Two round openings in a robot's cast turret give access to screws, and each needs a lid that a fitter can take off with a hex key.

The seat is flat, in a recess 102 across, and is our datum. The opening in it is up to 80 across. Three M3 threads lie on a 90 circle, evenly spaced. At one of the two places, screw heads inside stand 3 above the seat, within a 75 circle. A moving link passes over one of the lids, so nothing of the lid or its screws may stand more than 10 above the seat. The lid is seen by customers. It has to keep out a 1 mm wire and bear a hand leaning on it. We need 3,000 a year, the same lid for both places.

A visible lid at 3,000 a year suits an injection moulding in ABS, coloured through so it needs no paint.

It is 100 across, which leaves 1 mm all round in the recess, and 7 high, inside the 10 allowed. The wall is 2.5, so the room inside is 4.5 high and clears the 3 mm screw heads by 1.5. The outer edge is rounded by 6, with a matching inner radius that keeps the wall even.

Each screw sits in a notch that is open toward the rim, on a floor of 2.5. A 3 mm high M3 head then ends at 5.5, below the lid's top. The notch's 2 mm inner wall keeps the inside closed and stays clear of the 75 circle. Because the notches open outward and upward and have 2° of draft, as the rim has nearly, a plain two-plate mould releases the lid without slides.

The part in CadQuery (millimetres):

```python
"""Large cap."""

import math
import cadquery as cq

COVER_WALL = 2.5
CLEARANCE = 3.4
NOTCH = 6.6
NOTCH_WALL = 2
NOTCH_FLARE = 11
LARGE_CAP = (100, 7, 90)

d, height, screw_circle = LARGE_CAP


def polar(radius, angle, centre=(0, 0)):
    return centre[0] + radius * math.cos(math.radians(angle)), centre[1] + radius * math.sin(math.radians(angle))


def crown(radius, height, edge):
    return (
        cq.Workplane("XZ")
        .polyline([(0, 0), (radius, 0), (radius - height / 30, height), (0, height)])
        .close()
        .revolve(360, (0, 0, 0), (0, 1, 0))
        .faces(">Z")
        .edges()
        .fillet(edge)
    )


def notches(grow):
    """A drafted notch at every screw, open outward."""
    rims = []
    for z in (-2 * grow, 40):
        r = NOTCH / 2 + grow + z * math.tan(math.radians(2))
        x0, y0 = polar(r, 90 + NOTCH_FLARE)
        x1, y1 = polar(32, NOTCH_FLARE, (x0, y0))
        rims.append(
            cq.Workplane("XY", origin=(0, 0, z))
            .moveTo(x0, y0)
            .threePointArc((-r, 0), (x0, -y0))
            .lineTo(x1, -y1)
            .lineTo(x1, y1)
            .close()
            .val()
        )
    notch = cq.Solid.makeLoft(rims, True)
    return (
        cq.Workplane("XY", origin=(0, 0, COVER_WALL))
        .polarArray(screw_circle / 2, 0, 360, 3)
        .eachpoint(notch, useLocalCoordinates=True)
    )


outside = crown(d / 2, height, height - 1).cut(notches(0))
room = crown(d / 2 - COVER_WALL, height - COVER_WALL, height - 1 - COVER_WALL).cut(notches(NOTCH_WALL))
holes = (
    cq.Workplane("XY")
    .polarArray(screw_circle / 2, 0, 360, 3)
    .circle(CLEARANCE / 2)
    .extrude(COVER_WALL)
)

result = outside.cut(room).cut(holes)
```
